Each folding arm of a six-rotor sprayer ends in a tube between the hinge and the motor pod. We need 1,800 a year, and cost matters more than the last millimetre of stiffness.

Measure from the bottom of the hinge's socket. That socket is 42 mm deep with a 40.1 mm bore, and is pinched shut by screws. The pod's socket is a split 40 mm clamp from 248 to 313 mm, where it has a stop. An M3 locating screw enters from above at 23 mm in the hinge and at 275 mm in the pod; the two keep the rotor upright.

The rotor's axis is at 363 mm. It lifts 67 N steadily and 145 N for seconds. A 9 mm lead and a 2.5 mm one wind through the inside on a 10 mm radius. Rain and pesticide reach the outside.

The sockets fix the outside at 40 mm; wall and material are mine. The leads need a bore of 29 mm, so there is room to spare.

With a 1.5 mm wall the section modulus is 1,680 mm³. At the hinge's mouth the peak moment is 145 N × 0.321 m = 47 N m, or 28 MPa. Phenolic laminate tube bears that with a good margin and costs far less than carbon. It is softer: at 7 GPa the 206 mm of free tube lets the rotor rise about 3 mm in hover, which I accept for the price.

The tube is sawn to 312 mm, so it ends 1 mm short of the pod's stop and the locating screws alone set the length. Both 3.1 mm holes are drilled through the top wall only, in one jig, because any twist between them would tilt the rotor.

CAD program (CadQuery, mm):

```python
"""Outer tube."""

import cadquery as cq

MOTOR_R = 815
HINGE_R = 432
TUBE_D = 40
TUBE_WALL = 1.5
SLEEVE_L = 50
SLEEVE_DEPTH = 42
OUTER_T = 12
PEG_X = 19
PEG_HOLE = 3.1
NECK_STOP = -50
POD_PEG_X = -88

OUTER_END = OUTER_T + SLEEVE_L
OUTER_TUBE_X = HINGE_R + OUTER_END - SLEEVE_DEPTH
OUTER_TUBE_L = MOTOR_R + NECK_STOP - 1 - OUTER_TUBE_X
OUTER_TUBE_PEGS = [HINGE_R + OUTER_END - PEG_X - OUTER_TUBE_X, MOTOR_R + POD_PEG_X - OUTER_TUBE_X]
length = OUTER_TUBE_L
pegs = OUTER_TUBE_PEGS

tube = (
    cq.Workplane("YZ")
    .circle(TUBE_D / 2)
    .circle(TUBE_D / 2 - TUBE_WALL)
    .extrude(length)
)
peg_holes = (
    cq.Workplane("XY")
    .pushPoints([(x, 0) for x in pegs])
    .circle(PEG_HOLE / 2)
    .extrude(TUBE_D)
)

result = tube.cut(peg_holes)
```
